This small part locks a telescopic stool leg and is pressed by thumb to release it. Measured from the tubes' common axis, a spring strip 0.8 mm thick with a 4.1 mm hole presents its outer face at 7.8 mm; the inner tube's wall runs from 10.5 to 12.5 mm with an 8 mm hole, and the outer tube's from 12.8 to 14 mm with a 7.8 mm hole. It carries 509 N from one tube to the other, must be easy to find with wet fingers, and lets the outer tube's edge push it under for the last of its travel. Production is 240,000 a year, for soapy water.

At 7.5 mm across, the pin enters the 7.8 mm hole with 0.3 mm of play. Shear is 509 N / 44 mm² = 12 MPa, and the pressure on the outer tube's edge is 509 / (7.5 x 1.2) = 57 MPa. Brass C260 takes both, doesn't rust, and heads cold from wire with almost no waste, which suits these numbers.

The body is 10.7 mm long, so it stands 4.5 mm out of the outer tube for the thumb. Its end is domed to 3.6 mm radius, which gives the tube's edge a slope to push on. The full diameter still runs 0.9 mm past the outer face, so the load never bears on the dome.

A 4 mm tail passes through the strip and is staked to a head 6 mm across and 1 mm high.

The part in OpenSCAD (millimetres):

```openscad
// Button. The shoulder that sits on the spring is z = 0.

$fn = 96;

TUBE_D = 25;
TUBE_WALL = 2;
LEG_D = 28;
BUTTON_D = 7.5;
BUTTON_PROUD = 4.5;
BUTTON_DOME_R = 3.6;
TAIL_D = 4;
RIVET_D = 6;
RIVET_H = 1;
SPRING_T = 0.8;
SPRING_W = 14;
BORE = TUBE_D - 2 * TUBE_WALL;
SPRING_SEAT = sqrt(pow(BORE, 2) - pow(SPRING_W, 2)) / 2;  // where the strip's edges meet the bore
BUTTON_H = LEG_D / 2 + BUTTON_PROUD - SPRING_SEAT;

module button() {
    dome = [
        for (i = [0 : $fn / 4])
            let (a = i * 360 / $fn)
            [BUTTON_D / 2 - BUTTON_DOME_R * (1 - cos(a)),
             BUTTON_H - BUTTON_DOME_R * (1 - sin(a))]
    ];

    rotate_extrude()
        polygon(concat(
            [
                [0, -SPRING_T - RIVET_H],
                [RIVET_D / 2, -SPRING_T - RIVET_H],
                [RIVET_D / 2, -SPRING_T],
                [TAIL_D / 2, -SPRING_T],
                [TAIL_D / 2, 0],
                [BUTTON_D / 2, 0]
            ],
            dome,
            [[0, BUTTON_H]]
        ));
}

button();
```
